This ring ends a fan duct and ties together what hangs there. Its top face is z = 0; angles run from x. Above it sits the duct's foot, 158 mm outside and 141.6 mm inside, with six M3 threads on radius 75 (15°, then every 60°) and a 3 mm dowel hole at 50°. Three leg ties lie on top (75°, 195°, 315°): M4 screws at (93, 9), (108.5, -9), 4 mm dowels at (93, -9), (108.5, 9). Two hangers below have M4 threads at (±7, ±100) and 3 mm dowel holes at (0, ±100). A lip below has M3 screws on radius 82.5 at 0°, 120° and 240°. A plug socket sits above at radius 97, 52°, with M3 threads 15 mm apart. Moving rods pass at radius 104 (0°) and 111 (90°). Each tie pulls outward with 870 N or, when its foot is dragged, pushes sideways with 700 N and twists with 51 N m about the middle of its screws and dowels. One a year.

Everything here bolts to one plane, so I mill the ring from 6061-T6 plate, 8 mm thick. Holes and threads are cut while the plate is still thick; the seat, bore and outline follow.

The base is a 176 mm disc with a 141.6 mm bore, flush with the duct. Material goes outward only where a neighbour needs it: 27 mm wide lugs for the ties, 28 mm pads for the hangers and a smaller lug for the socket. The hanger pads end at radius 106, which clears the rod at 90°.

Three pulls of 870 N bend the ring with about 0.19 × 870 × 79 mm = 13 N m. Counted as only 6 mm thick, the 17 mm wide section sees about 45 MPa. A dragged foot is worse: at the middle of the ring's section, 22 mm further in than the tie's fixings, its twist grows to 51 + 700 × 0.022 = 66 N m. Half goes each way round the ring, so the same section takes 33 N m and sees about 115 MPa. That is under half of the 240 MPa at which 6061-T6 yields; a softer temper won't do.

A 2 mm deep seat centres the duct's foot. Dowels are pressed into the ring to fix the angles and take the ties' twist. The M3 heads under the duct are counterbored, so the lip can lie flat.

CAD program (CadQuery, mm):

```python
"""Lower ring. Takes the pull of the leg stays and carries the gimbal forks. Origin: the middle of the top face."""

import math
import cadquery as cq

LEG_ANGLES = (75, 195, 315)
CLEAR = {2.5: 2.9, 3: 3.4, 4: 4.5, 5: 5.5, 6: 6.6}  # ISO 273 medium
EDGE = 0.3  # broken edges
PIN_PRESS = 0.02
PIN_D = 3
FAN_BORE = 140
STATOR_BORE = 141.6
REGISTER = 2
REGISTER_PLAY = 0.15
SHROUD_FOOT_D = 158
FOOT_SCREW_R = 75
FOOT_ANGLES = tuple(range(15, 360, 60))
LIP_ANGLES = (0, 120, 240)
DOWEL_ANGLE = 50
LOWER_D, LOWER_T, LOWER_BLEND = 176, 8, 4
FORK_PAD_W, FORK_PAD_R, STAY_LUG_W, STAY_LUG_R, PORT_LUG_W = 28, 106, 27, 113, 22
HEAD_BORE = (6, 3.2)  # counterbore for M3
LIP_SCREW_R = 82.5
FORK_R = 96
FORK_T = 8
FORK_SCREW_X = 7
PORT, PORT_R, PORT_ANGLE, PORT_SCREWS = (16, 22, 15), 97, 52, 15  # the socket for both vane leads, on the lower ring
STAY_RS, STAY_SIDE = (93, 108.5), 9  # two screws on one diagonal of the root, two dowels on the other
STAY_DOWEL = (4, 16)


def sin(angle):
    return math.sin(math.radians(angle))


def cos(angle):
    return math.cos(math.radians(angle))


def spot(r, angle, side=0):
    """The point at radius r on a bearing, moved sideways by side."""
    return r * cos(angle) - side * sin(angle), r * sin(angle) + side * cos(angle)


def grid(size):
    return [(i * size[0] / 2, j * size[1] / 2) for i in (-1, 1) for j in (-1, 1)]


def lug(length, width, angle):
    """A bar from the middle of the ring out along a bearing."""
    return (
        cq.Workplane("XY", origin=(0, 0, -LOWER_T))
        .box(length, width, LOWER_T, centered=(False, True, False))
        .rotate((0, 0, 0), (0, 0, 1), angle)
    )


def hollow_corner(edge):
    """The corners of an outline that a cutter can't leave sharp."""
    p = edge.Center()
    on_rim = math.hypot(p.x, p.y) < LOWER_D / 2 + 1 and abs(p.y) > 1
    beside_fork_pad = abs(p.x - FORK_PAD_W / 2) < 0.01 and abs(p.y - FORK_PAD_R) < 0.01
    return on_rim or beside_fork_pad


FOOT_SPOTS = [spot(FOOT_SCREW_R, a) for a in FOOT_ANGLES]
LIP_SPOTS = [spot(LIP_SCREW_R, a) for a in LIP_ANGLES]
FORK_SPOTS = grid((2 * FORK_SCREW_X, 2 * FORK_R + FORK_T))
FOOT_DOWEL = spot(FOOT_SCREW_R, DOWEL_ANGLE)
FORK_DOWELS = [spot(FORK_R + FORK_T / 2, a) for a in (90, 270)]
PORT_SPOTS = [spot(PORT_R, PORT_ANGLE, s * PORT_SCREWS / 2) for s in (-1, 1)]
STAY_SPOTS, STAY_DOWEL_SPOTS = (
    [spot(r, a, s * side) for a in LEG_ANGLES for r, s in zip(STAY_RS, (1, -1))] for side in (STAY_SIDE, -STAY_SIDE)
)

w, root = FORK_PAD_W / 2, FAN_BORE / 2
fork_pad = (
    cq.Workplane("XY")
    .polyline([(-w, root), (-w, FORK_PAD_R), (w, FORK_PAD_R), spot(STAY_LUG_R, LEG_ANGLES[0], STAY_LUG_W / 2), spot(root, LEG_ANGLES[0])])
    .close()
    .extrude(-LOWER_T)
)

ring = (
    cq.Workplane("XY")
    .circle(LOWER_D / 2)
    .extrude(-LOWER_T)
    .union(lug(FORK_PAD_R, FORK_PAD_W, 270))
    .union(fork_pad)
)
for a in LEG_ANGLES:
    ring = ring.union(lug(STAY_LUG_R, STAY_LUG_W, a))
ring = ring.union(lug(PORT_R + PORT[0] / 2, PORT_LUG_W, PORT_ANGLE))
ring = ring.edges("|Z").filter(hollow_corner).fillet(LOWER_BLEND)

ring = (
    ring.pushPoints([(0, 0)])
    .hole(STATOR_BORE)
    .pushPoints([(0, 0)])
    .hole(SHROUD_FOOT_D + REGISTER_PLAY, REGISTER)
    .faces(">Z")
    .edges(cq.selectors.RadiusNthSelector(1))
    .chamfer(EDGE)
)

heads = (
    cq.Workplane("XY", origin=(0, 0, -LOWER_T))
    .pushPoints(FOOT_SPOTS)
    .circle(HEAD_BORE[0] / 2)
    .extrude(HEAD_BORE[1])
)
ring = (
    ring.pushPoints(FOOT_SPOTS)
    .hole(CLEAR[3])
    .cut(heads)
    .pushPoints(FORK_SPOTS)
    .hole(CLEAR[4])
    .pushPoints(PORT_SPOTS)
    .hole(CLEAR[3])
    .pushPoints([FOOT_DOWEL, *FORK_DOWELS])
    .hole(PIN_D - PIN_PRESS)
    .pushPoints(STAY_DOWEL_SPOTS)
    .hole(STAY_DOWEL[0] - PIN_PRESS)
    .pushPoints(STAY_SPOTS)
    .hole(4)  # tapped M4
    .pushPoints(LIP_SPOTS)
    .hole(3)  # tapped M3
)

result = ring
```
